Between a gearbox and a rack pinion, this part carries 64.5 N·m at peak and turns in a single double-row bearing, 30 mm bore and 23.8 mm wide. With the bearing's lower face as zero, the pinion hangs below on a 22 mm bore with a 6 × 6 × 18 key, held by an M5 screw whose 6 mm thick washer bears on it 24 mm down, and the rack pushes with 2,430 N, 18.5 mm down. Above, a size 24 jaw coupling, 55 mm across with four claws a side, has its other hub's face 50 mm up and needs 18 mm between the hubs; 300 are needed a year.

The lower half of the coupling is part of the shaft: four claws, each 22.5° wide and 16 mm long, milled on a 55 mm head. That saves a hub and its clamp, and keeps the whole piece to 71 mm.

Turned from C45, it has two ground seats. The nose at 22.03 mm holds the pinion by a 0.03 mm press, with the key behind it. The bearing seat at 30.01 mm ends at a 38 mm shoulder. The nose stops 1 mm short of the washer, so the M5 screw clamps pinion and inner ring against that shoulder.

Bending is worst at the undercut above the nose, 21.4 mm across. There the torque gives 33 MPa, and the thrust, 2,430 N × 19 mm = 46 N·m, bends it with 48 MPa; the teeth's radial and axial push add less than that. Plain C45 carries all this easily.

CAD program (build123d, mm):

```python
"""Spindle. Stands on its nose (keyed shaft 22); its head is the lower jaw hub 24.

The nose's end is z = 0, 23 below the bearing's lower face. The constants in _Z are heights
above the machine's mounting face, which lies 33 below the nose's end.
"""

import math
from build123d import *

PITCH = {3: 0.5, 4: 0.7, 5: 0.8, 6: 1, 8: 1.25}
EDGE = 0.5  # broken edges and lead-ins
RAIL_SEAT_Z = 57
RACK_SEAT_Z = 25
BLOCK_H = 40
CAR_T = 25
CAR_Z = RAIL_SEAT_Z + BLOCK_H
RECESS_DEPTH = 2
PLATE_T = 10
PLATE_Z = CAR_Z + CAR_T - RECESS_DEPTH
GEAR_Z = PLATE_Z + PLATE_T
OUT_COLLAR_L = 4
KEY_W = 6
KEY_CHAMFER = 0.4
KEY_SEAT = 3.5
RUN_GAP = 1
JAW_D, JAW_HUB_L, JAW_GAP, CLAWS, CLAW_L, CLAW_BORE = 55, 20, 18, 4, 16, 35
CLAW_ANGLE = 360 / (4 * CLAWS)
JAW_Z = GEAR_Z - OUT_COLLAR_L - JAW_HUB_L
PINION_Z = RACK_SEAT_Z + 1
PINION_L = 30
PINION_BORE = 22
PINION_TIGHT = 0.03
HUB_SHOULDER_D = 38
HUB_R = 0.8
PINION_KEY_L = 18
KEY_BACK = 2
UNDERCUT_DEPTH, UNDERCUT_L, LEAD_ANGLE = 0.3, 2.5, 15  # DIN 509 E 0.8 x 0.3
BEARING_D = 30
BEARING_W = 23.8
BEARING_TIGHT = 0.01
BEARING_Z = PINION_Z + PINION_L
WASHER_T = 6
SPINDLE_Z = PINION_Z + WASHER_T + RUN_GAP
NOSE_D, NOSE_TOP = PINION_BORE + PINION_TIGHT, BEARING_Z + EDGE - SPINDLE_Z
SEAT_D, SEAT_TOP = BEARING_D + BEARING_TIGHT, BEARING_Z + BEARING_W - SPINDLE_Z
HEAD_T, HEAD_TOP = 6.5, JAW_Z - JAW_GAP - SPINDLE_Z
NOSE_TAP = 12
UP = (Align.CENTER, Align.CENTER, Align.MIN)


def row(pitch, count, middle=0):
    """Evenly spaced places about a middle."""
    return [middle + (i - (count - 1) / 2) * pitch for i in range(count)]


def bolt_circle(diameter, start=45, count=4):
    """Evenly spaced places on a circle."""
    angles = [math.radians(start + 360 * i / count) for i in range(count)]
    return [(diameter / 2 * math.cos(a), diameter / 2 * math.sin(a)) for a in angles]


def tap_drill(d, depth):
    """Radius and depth of the core hole under a blind thread."""
    return (d - PITCH[d]) / 2, depth + 3 * PITCH[d]


def lead(rise):
    """Length of a lead-in cone."""
    return rise / math.tan(math.radians(LEAD_ANGLE))


def corners(sketch, *points):
    """The sketch's corners at these points."""
    return [sketch.vertices().sort_by_distance((*p, 0))[0] for p in points]


def sectors(count, angle, first, bore=CLAW_BORE, outside=JAW_D):
    """A ring of claws or teeth of the coupling, each so many degrees wide."""
    with BuildSketch() as crown:
        with PolarLocations(0, count, first):
            Polygon((0, 0), *[bolt_circle(2 * outside, at, 1)[0] for at in row(angle, 2)], align=None)
        Circle(outside / 2, mode=Mode.INTERSECT)
        Circle(bore / 2, mode=Mode.SUBTRACT)
    return crown.sketch


def journal(d, start, shoulder):
    """Corners (radius, height) of a ground seat: lead-in, seat, and undercut at its shoulder."""
    r, neck_r, run_out, cone = d / 2, d / 2 - UNDERCUT_DEPTH, shoulder - UNDERCUT_L, lead(UNDERCUT_DEPTH)
    return [(neck_r, start), (r, start + cone), (r, run_out), (neck_r, run_out + cone), (neck_r, shoulder)]


def key_shape(length):
    """A round-ended key along z; its underside is at x = 0."""
    with BuildPart() as key:
        with BuildSketch(Plane.YZ):
            SlotOverall(length, KEY_W, rotation=90)
        extrude(amount=KEY_W)
        chamfer(key.edges().group_by(Axis.X)[-1], KEY_CHAMFER)
    return key.part


def make_pinion_key():
    return key_shape(PINION_KEY_L)


PINION_KEY_AT = (PINION_BORE / 2 - KEY_SEAT, 0, KEY_BACK + PINION_KEY_L / 2)

claws, key = sectors(CLAWS, CLAW_ANGLE, 0), make_pinion_key()
nose, seat = journal(NOSE_D, 0, NOSE_TOP), journal(SEAT_D, NOSE_TOP, SEAT_TOP)
shoulder_r, head_z = HUB_SHOULDER_D / 2, HEAD_TOP - HEAD_T
with BuildPart() as spindle:
    with BuildSketch(Plane.XZ) as section:
        Polygon((0, 0), *nose, *seat, (shoulder_r, SEAT_TOP), (shoulder_r, head_z), (JAW_D / 2, head_z),
                (JAW_D / 2, HEAD_TOP), (0, HEAD_TOP), align=None)
        fillet(corners(section, nose[-1], seat[-1], (shoulder_r, head_z)), HUB_R)
        chamfer(corners(section, (JAW_D / 2, head_z)), EDGE)
    revolve(axis=Axis.Z)
    extrude(Pos(Z=HEAD_TOP) * claws, CLAW_L)
    with Locations(PINION_KEY_AT):
        add(key, mode=Mode.SUBTRACT)
    Cylinder(5 / 2, NOSE_TAP, align=UP, mode=Mode.SUBTRACT)
    Cylinder(*tap_drill(5, NOSE_TAP), align=UP, mode=Mode.SUBTRACT)

result = spindle.part
```
